In a quick-release coupling of an arm prosthesis, a sliding part must catch a spigot and let it go at the push of a button. Datum: the coupling's axis and mating face; depths run inward.
- Spigot: 23.92 mm diameter, with a groove of 20.4 mm root diameter from 15.55 to 17.7 mm deep. Its nose is a cone that starts at 19 mm diameter.
- Slideway across the axis: 31.4 mm wide, from 16 to 17.7 mm deep.
- A 4 mm coil spring pushes with 3 to 7 N; its end rests 13.8 mm from the axis.
- Opposite the spring, a button on an M2.5 stud: stud axis 23.5 mm deep, button seated 20.5 mm from the axis.
- Travel 2.4 mm.
- Pull on the spigot: 110 N. The spigot's bore carries bending.
- It must latch by itself when the spigot is pushed in.
- 400 a year.

One flat plate can do the catching, sliding and guiding, so I cut it by laser from 1.5 mm stainless 420 and harden it to a spring temper; the groove's edge rubs on it at every release.

The plate is 31 mm wide and has a round window of 25.4 mm, set 2.4 mm off the axis. At rest the window's edge lies 10.3 mm from the axis and overlaps the spigot by 1.66 mm. Pressed home, the window is concentric and clears the spigot by 0.74 mm all round. The cone's tip is 9.5 mm in radius, inside that edge, so it pushes the plate aside on the way in.

The button sits deeper than the slideway, so an 8 mm tab is bent up at right angles and tapped M2.5. That saves a second piece and a joint. The tab is bent and tapped while the steel is soft, and the plate is hardened last. The bend starts only 1.65 mm from the window, too near for an open V-die: a wiping die must clamp the plate flat on both faces right up to the bend, or the web warps and jams in the slideway, which leaves 0.2 mm of play. The opposite end narrows to a 12 mm flat for the spring.

The model, in build123d:

```python
"""Latch plate."""

from build123d import *

LATCH_Z, LATCH_T, LATCH_W, LATCH_TRAVEL, LATCH_WINDOW = 16, 1.5, 31, 2.4, 25.4
LATCH_NOSE = 13.8
TAB_Y = -19
TAB_W = 8
TAB_TOP = 27
RELEASE_Z = 23.5
Y = Vector(0, 1, 0)


def rod(d, start, way, length):
    return Solid.make_cylinder(d / 2, length, Plane(start, z_dir=way))


def polygon(*corners):
    """A face through these corners that looks up."""
    turn = sum(a[0] * b[1] - a[1] * b[0] for a, b in zip(corners, corners[1:] + corners[:1]))
    return Face(Wire.make_polygon(corners if turn > 0 else corners[::-1]))


LATCH_BEND = 1.5 * LATCH_T
BEND_Y, BEND_Z = TAB_Y + LATCH_BEND, LATCH_Z + LATCH_T + LATCH_BEND
LATCH_OUTLINE = ((-6, LATCH_NOSE), (-LATCH_W / 2, 8), (-LATCH_W / 2, -11), (-9, BEND_Y + 0.5), (-TAB_W / 2, BEND_Y + 0.5), (-TAB_W / 2, BEND_Y),
                 (TAB_W / 2, BEND_Y), (TAB_W / 2, BEND_Y + 0.5), (9, BEND_Y + 0.5), (LATCH_W / 2, -11), (LATCH_W / 2, 8), (6, LATCH_NOSE))


def latch_sketch():
    with BuildSketch() as plate:
        add(polygon(*LATCH_OUTLINE))
        with Locations((0, -LATCH_TRAVEL)):
            Circle(LATCH_WINDOW / 2, mode=Mode.SUBTRACT)
    return plate.sketch


with BuildPart() as plate:
    extrude(Pos(0, 0, LATCH_Z) * latch_sketch(), amount=LATCH_T)
    with BuildSketch(Plane.YZ):
        with Locations((BEND_Y, BEND_Z)):
            Circle(LATCH_BEND + LATCH_T)
            Circle(LATCH_BEND, mode=Mode.SUBTRACT)
            Rectangle(4 * LATCH_T, 4 * LATCH_T, align=Align.MAX, mode=Mode.INTERSECT)
        with Locations((TAB_Y, TAB_TOP)):
            Rectangle(LATCH_T, TAB_TOP - BEND_Z, align=Align.MAX)
    extrude(amount=TAB_W / 2, both=True)
    add(rod(2.5, (0, TAB_Y + 1, RELEASE_Z), -Y, 4), mode=Mode.SUBTRACT)

result = plate.part
```
